The motor's shaft fan needs a cover that lets air in at the rear and turns it forward along the frame's cooling fins. Positions run from the frame's rear face and the motor axis.

- Fins on both sides and below end at that face. Most tips lie in planes 59 mm from the axis, roots at radius 49.
- The bearing shield's pads lie 0 to 8 mm behind it, at radius 65. Two have radial M4 threads, 4 mm behind it, at 33° and 237° anticlockwise from horizontal, seen from the gear end.
- The fan runs at 1380 rpm. Its radius is 52 mm at 17 mm behind the face, 51 at 26 and 43 at 35, where it ends.
- A 12 mm shaft passes out rearward. Its encoder seat starts at 43.5 mm and stays free.
- Above, the terminal box's wall stands 10.6 mm ahead of the face.

A 12 mm finger must not reach the fan. Halls are dusty and splashed, up to 40 °C. We need 20,000 a year.

The cover has to guide air, stop a 12 mm finger and leave the encoder seat free. At 20,000 a year a drawing tool pays, so it is drawn from 1 mm DC01, pierced after drawing and painted against splashes.

It is 47 mm long: 6 mm over the fins, so air enters their channels, and 41 mm behind the face, 2.5 mm short of the encoder seat. The round corners fit the pads at radius 65. Four flats come in to 60 mm inside, three of them 1 mm off the fin tips. That leaves 60 - 49 = 11 mm for the outlet there, less than the finger. The outlet's corners are still to be tried with a probe.

The rear tapers round the fan with about 5 mm of clearance. Its 8 mm square holes measure at most 11.3 mm across the diagonal, with 2 mm webs; the two middle places of the bottom row stay closed. The 17 mm eye clears the shaft by 2.5 mm. The rear edge has a 5 mm outside radius, so the sheet draws round it without a sharp bend. Two 4.5 mm holes take the M4 screws.

The part in CadQuery (millimetres):

```python
"""Cowl.

Its front edge lies on z = 0, 6 mm ahead of the frame's rear face; z runs along the motor axis toward the gear end, and y is up.
COWL_X and COWL_SCREW_X are stations along the whole motor, where that rear face is at -148.
"""

from math import cos, hypot, radians, sin
import cadquery as cq

COWL_X, COWL_LENGTH, COWL_R, COWL_FLAT, COWL_T = -142, 47, 66, 61, 1
COWL_SCREW_X, COWL_SCREW_ANGLES = -152, (33, 237)
GRILLE_PITCH, GRILLE_HOLE, GRILLE_R, GRILLE_EYE = 10, 8, 43, 17


def polar(radius, angle):
    return radius * cos(radians(angle)), radius * sin(radians(angle))


def mirrored(half):
    return [*half, *[(-u, v) for u, v in half[::-1] if u]]


def radial(angle, radius, z):
    """A plane that faces outward from the z axis."""
    return cq.Plane((*polar(radius, angle), z), (0, 0, 1), (*polar(1, angle), 0))


def cowl_form(inset):
    """The cowl's outside (inset 0) or inside, as a solid."""
    # The section starts at -inset, so that its inner side lands on the axis once offset
    points = [
        (-inset, -COWL_LENGTH),
        (46, -COWL_LENGTH),
        (COWL_R - 2, -28),
        (COWL_R - 2, -19),
        (COWL_R, -15),
        (COWL_R, 5),
        (-inset, 5),
    ]
    outline = cq.Wire.makePolygon([cq.Vector(u, 0, v) for u, v in points], close=True)
    outline = outline.fillet2D(5, [v for v in outline.Vertices() if v.X > 1 and v.Z < 0])
    section = cq.Workplane("XZ").newObject([outline]).toPending()
    if inset:
        section = section.offset2D(-inset)
    form = section.revolve(360, (0, 0, 0), (0, 1, 0))

    flat = COWL_FLAT - inset
    for plane in ("XZ", "YZ"):
        form = form.intersect(
            cq.Workplane(plane)
            .polyline(mirrored([(flat - 1.5, -50), (flat - 1, -19), (flat, -15), (flat, 0)]))
            .close()
            .extrude(70, both=True)
        )
    return form


def grille(depth):
    """Square holes within a circle; the two middle ones of the bottom row are left shut as a land for a badge."""
    steps = [GRILLE_PITCH * (k + 0.5) for k in range(-4, 4)]
    places = [
        (u, v)
        for u in steps
        for v in steps
        if GRILLE_PITCH < hypot(u, v) < GRILLE_R + 1 and not (v < -30 and abs(u) < 10)
    ]
    base = cq.Workplane("XY", origin=(0, 0, -COWL_LENGTH))
    rim = cq.Workplane("XY", origin=(0, 0, -COWL_LENGTH)).circle(GRILLE_R).extrude(depth)
    return (
        base.pushPoints(places)
        .rect(GRILLE_HOLE, GRILLE_HOLE)
        .extrude(depth)
        .edges("|Z")
        .fillet(0.6)
        .intersect(rim)
    )


cowl = (
    cowl_form(0)
    .cut(cowl_form(COWL_T))
    .cut(cq.Workplane("XY", origin=(0, 0, -COWL_LENGTH)).circle(GRILLE_EYE / 2).extrude(6))
    .cut(grille(6))
)
for a in COWL_SCREW_ANGLES:
    cowl = cowl.cut(
        cq.Workplane(radial(a, COWL_R, COWL_SCREW_X - COWL_X))
        .workplane(offset=-3)
        .circle(4.5 / 2)
        .extrude(4)
    )

result = cowl
```
